Job: close the top of a lamp's oil font and carry the collar that takes the burner. Zero is the top of the ring on which the font stands.
- Ring: radius 52.3 to 54.3. This part rests on it and carries the font.
- Bowl: a flange with its underside at +0.6, running out from radius 52 to a lip that turns up at radius 55.75 and ends at +5.5.
- Collar: its skirt has an inside radius of 24.0 and reaches down to +27; its flat underside is at +32. Its dish hangs through this part and is 43.5 mm across at +31.
- The font passes between straps 117 mm apart. Below +3 they slope in, to meet the ring's outside at -3.
- A wheel on the burner passes at +29.6, 52 mm out.
- Both joints must be oil-tight.

Make 10,000 a year, for salt air and in full view.

The bowl's flange sits 0.6 mm above the ring, and that settles the sheet: 0.6 mm C260 brass. The lid is drawn with a straight skirt, pierced and polished. Once on the bowl, the skirt is rolled flat under the flange, in to a radius of 53.2, and soldered. Lacquer would keep the solder off the brass and scorch, so it goes on last, when both joints are soldered and the flux is washed off. The hem holds the parts together mechanically and overlaps the ring by 1.1 mm, so the font stands on folded metal.

The rim's outside radius is 56.5. Inside, that leaves 0.15 mm round the bowl's lip; outside, the 113 mm rim passes between the straps, and its rounded lower edge clears their slope by 0.6 mm.

At the top, an upright neck of 23.9 mm radius fits the collar's skirt with 0.1 mm for solder. It ends at +31, 1 mm short of the collar's underside. A 44 mm hole clears the dish. Between neck and rim the lid is a stepped cone, well below the burner's wheel.

The model, in FreeCAD:

```python
"""Lid. Its rim is rolled flat under the bowl's flange and soldered."""

import math

import FreeCAD as App
import Part
from FreeCAD import Vector

FONT_T = 0.6
COLLAR_T = 1.5
GAP = 0.1
BOWL_R = 52
RIM_R, HEM_R = 56.5, BOWL_R + 2 * FONT_T
COLLAR_R = 25.5
LID_H, LID_NECK_R, LID_HOLE = 31, COLLAR_R - COLLAR_T - GAP, 44  # the lid's neck inside the collar
LID_FACE = [(0, LID_H), (LID_NECK_R, LID_H, 1.8), (LID_NECK_R, 26.7, 1.2), (48, 14.5, 2), (49, 11, 1.2), (52.5, 10, 1.8), (53.5, 7, 1.2), (RIM_R, 6.5, 1.8)]
LID_ROLL = [(RIM_R, 0, 1.8), (0, 0)]


def rounded(corners):
    """The closed upright outline through corners (r, z, radius)."""
    points = [Vector(corner[0], 0, corner[1]) for corner in corners]
    edges = []
    last = points[0]
    for before, point, after, corner in zip(points, points[1:], points[2:], corners[1:]):
        radius = corner[2]
        back = (before - point).normalize()
        ahead = (after - point).normalize()
        half = back.getAngle(ahead) / 2
        reach = radius / math.tan(half)
        start, end = point + back * reach, point + ahead * reach
        middle = point + (back + ahead).normalize() * (radius / math.sin(half) - radius)
        edges.append(Part.LineSegment(last, start).toShape())
        edges.append(Part.Arc(start, middle, end).toShape())
        last = end
    edges.append(Part.LineSegment(last, points[-1]).toShape())
    edges.append(Part.LineSegment(points[-1], points[0]).toShape())
    return Part.Wire(edges)


outline = rounded(LID_FACE + LID_ROLL)

lid = Part.Face(outline).revolve(Vector(0, 0, 0), Vector(0, 0, 1), 360)
hollow = Part.Face(outline.makeOffset2D(-FONT_T)).revolve(Vector(0, 0, 0), Vector(0, 0, 1), 360)

# the sheet, open below inside the rolled hem
lid = lid.cut(hollow).cut(Part.makeCylinder(HEM_R, 2 * FONT_T))
lid = lid.cut(Part.makeCylinder(LID_HOLE / 2, LID_H + 1))

result = lid
Part.show(result)
```
